One side of a small tilting camera case is closed by this lid, which also carries that end of the case on its pivot. The case is ABS with an opening of 21 x 18 mm over its 1.5 mm walls, and the lid is welded to it watertight. Along the tilt axis, counted from the welding face, a fixed cheek with a 7 mm bore stands from 1.9 to 4.9 mm. The axis lies 5.5 mm above and 4 behind the middle of the opening. The camera's round lead, 2.3 mm thick, must come out here and bear 90 degrees of tilt thousands of times; a silicone sleeve 3.9 mm across and 4 long seals it. The drone it belongs to dips in salt water to 1 m. Yearly number: 3,000.

Lead and pivot want the same place. If the lead leaves exactly on the axis it only twists as the camera tilts, so I make the pivot a hollow trunnion.

Outside it is about 6.7 mm, which runs freely in the 7 mm bore, and it ends 0.4 past the cheek. Its bore is about 3.6 mm, so the 3.9 sleeve is squeezed onto the lead. Some 1.5 mm of wall remains, plenty for a camera of a few grams.

The plate is 1.5 mm thick and stops 0.4 short of the cheek. A rim 1 mm high and 1 thick reaches into the case and locates the lid for welding. ABS is chosen because the case is ABS, and like plastics weld tight. The weld is ultrasonic, though, and flat on flat it can't be relied on to be watertight. So the welding face has a pointed bead all round, 0.3 mm high and 0.6 wide, over the middle of the case's wall, which melts first and joins the two. Spread over that wall its melt is some 0.06 thick, which the gap at the cheek has room for. Everything points along the axis, so a plain two-part mould makes it.

The model, in build123d:

```python
"""Camera lid. Origin on the tilt axis, in the middle of the case's width: x runs outward, with the welding face at x = 11.5, and the camera looks along -y."""

import math
from build123d import *

DRAFT = 1
LEAD_D = 2.3
CAMERA_W, CAMERA_H, CAMERA_L = 26, 21, 18
CAMERA_AHEAD, CAMERA_DROP = 4, 5.5  # its middle, from the tilt axis
CAMERA_WALL = 1.5
BEAD_H, BEAD_W, BEAD_LEAN = 0.3, 0.6, 43  # bead that melts in the weld; the lean of its sides leaves a crest of 0.04
TRUNNION_D, CHEEK_X, CHEEK_T, LEAD_SEAL = 7, 13.4, 3, (LEAD_D, 3.9, 4)


def tan(degrees):
    return math.tan(math.radians(degrees))


def post(d, tip, root, draft=DRAFT):
    """A drafted round post or core pin: d across at height tip, wider toward height root."""
    h, at = abs(root - tip), Plane((0, 0, tip), z_dir=(0, 0, root - tip))
    return Solid.make_cone(d / 2, d / 2 + h * tan(draft), h, at) if draft else Solid.make_cylinder(d / 2, h, at)


def rounded(size, grow, z):
    """A rounded rectangle (width, length, corner), grown all round, at height z."""
    with BuildSketch() as plan:
        RectangleRounded(size[0] + 2 * grow, size[1] + 2 * grow, size[2] + grow)
    return plan.face().moved(Pos(0, 0, z))


def block(size, tip, root, grow=0, draft=DRAFT):
    """A drafted rounded block: size + grow at height tip, wider toward height root."""
    ends = rounded(size, grow, tip), rounded(size, grow + abs(root - tip) * tan(draft), root)
    return Solid.make_loft([end.outer_wire() for end in ends], ruled=True)


CAMERA_SPLIT = CAMERA_W / 2 - CAMERA_WALL


def camera_box(tip, root, grow, draft=DRAFT / 2):
    """The camera's section between two places along the tilt axis."""
    return block((CAMERA_H, CAMERA_L, 2), tip, root, grow, draft).moved(Location((0, -CAMERA_AHEAD, -CAMERA_DROP), (0, 90, 0)))


with BuildPart() as lid:
    add([camera_box(CAMERA_W / 2, CAMERA_SPLIT, 0), camera_box(CAMERA_SPLIT - 1, CAMERA_SPLIT + 0.5, -CAMERA_WALL - 0.1)])
    with BuildSketch(Plane.YZ.offset(CAMERA_SPLIT)):  # leaves a rim that locates it
        with Locations((-CAMERA_AHEAD, -CAMERA_DROP)):
            RectangleRounded(CAMERA_L - 2 * CAMERA_WALL - 2.2, CAMERA_H - 2 * CAMERA_WALL - 2.2, 0.3)
    extrude(amount=-1, mode=Mode.SUBTRACT)
    middle = -CAMERA_WALL / 2  # the bead runs over the middle of the case's wall
    bead = camera_box(CAMERA_SPLIT - BEAD_H, CAMERA_SPLIT, middle + BEAD_W / 2 - BEAD_H * tan(BEAD_LEAN), BEAD_LEAN)
    add(bead - camera_box(CAMERA_SPLIT, CAMERA_SPLIT - BEAD_H, middle - BEAD_W / 2, BEAD_LEAN))
    with Locations(Rot(0, 90, 0)):  # hollow trunnion for the lead and its seal
        add(post(TRUNNION_D - 0.35, CHEEK_X + CHEEK_T + 0.4, CAMERA_SPLIT + 1, DRAFT / 2))
        add(post(LEAD_SEAL[1] - 0.35, CHEEK_X + CHEEK_T + 1, CAMERA_SPLIT - 1), mode=Mode.SUBTRACT)

result = lid.part
```
